Four of these posts stand on the back wall of a humid incubator chamber and carry a removable air duct. Datum: the wall's inner face.

In front, the duct is a 1 mm sheet whose mid-plane lies 35.5 mm from the wall. It hangs by keyholes with a 12 mm entry and a 6 mm slot, and users lift it off by hand. The wall is 0.8 mm stainless with an 8.05 mm hole, and the joint there must be gas-tight. Behind the wall, the post must end 12 mm from the datum, where an insulating pillar screws in with an M4 stud 8 mm long. The pillar is 25 mm long, and its far end is screwed to a fixed steel partition 37 mm from the datum.

A careless hand may put 50 N sideways on one post at the duct. Conditions are 37 °C, 95 % humidity and ethanol. We build 3,000 incubators a year.

Round, threaded and welded to stainless: a turned part in 304. I start from 10 mm bright bar and leave that diameter as the body and head, which pass the 12 mm keyhole entry.

A groove 1.5 mm wide with a 5 mm neck takes the 1 mm sheet with play. The 2.5 mm head in front of it keeps the duct on, and a 0.5 mm chamfer helps it find the hole.

The shoulder sits against the wall and an 8 mm spigot, 12 mm long, goes through. The M4 thread is 11 mm deep in a 14 mm blind hole, so no gas can pass. A 50 N knock gives 50 x 35.5 = 1,775 N mm at the wall. On the bored spigot's 47 mm³ that is 38 MPa, which 304 takes easily. The 0.8 mm wall alone would yield, at some 3 x 1,775 / (π x 4 x 0.8²) = 660 MPa round the spigot, so the pillar braces the post against the partition, which holds it with 1,775 / 37 = 48 N. Where the pillar screws in, that leaves 48 x 25 = 1,200 N mm, or some 1,200 / 4 = 300 N of pull in the M4 stud, which it takes if the pillar is screwed tight against the spigot.

CAD program (FreeCAD, mm):

```python
"""Post. z runs rearward from the front of its head; the wall's inner face, the datum, is at z = 38.75.

PARTITION, CHAMBER_DEPTH (the wall's inner face) and DUCT_FACE are distances from the cabinet's front face.
"""

import FreeCAD as App
import Part
from FreeCAD import Vector

SHEET = 1
PARTITION = 400
CHAMBER_DEPTH = 363
DUCT_FACE = 327


def turned(*profile):
    """A profile of (radius, z), revolved about z."""
    points = [Vector(radius, 0, z) for radius, z in profile]
    section = Part.Face(Part.makePolygon(points + points[:1]))
    return section.revolve(Vector(0, 0, 0), Vector(0, 0, 1), 360)


POST_D, POST_NECK, POST_HEAD, POST_GROOVE, POST_DRILL, POST_THREAD = 10, 5, 2.5, 1.5, 14, 11
POST_SPIGOT, PILLAR = 8, 25
POST_Y = DUCT_FACE + SHEET / 2 - POST_GROOVE / 2 - POST_HEAD
POST_SHOULDER, POST_LENGTH = CHAMBER_DEPTH - POST_Y, PARTITION - PILLAR - POST_Y

r, neck, end = POST_D / 2, POST_NECK / 2, POST_HEAD + POST_GROOVE
post = turned((0, 0), (r - 0.5, 0), (r, 0.5), (r, POST_HEAD), (neck, POST_HEAD), (neck, end), (r, end), (r, POST_SHOULDER),
              (POST_SPIGOT / 2, POST_SHOULDER), (POST_SPIGOT / 2, POST_LENGTH), (0, POST_LENGTH))
post = post.cut(Part.makeCylinder(3.3 / 2, POST_DRILL, Vector(0, 0, POST_LENGTH - POST_DRILL)))
post = post.cut(Part.makeCylinder(4 / 2, POST_THREAD, Vector(0, 0, POST_LENGTH - POST_THREAD)))  # M4

result = post
Part.show(result)
```
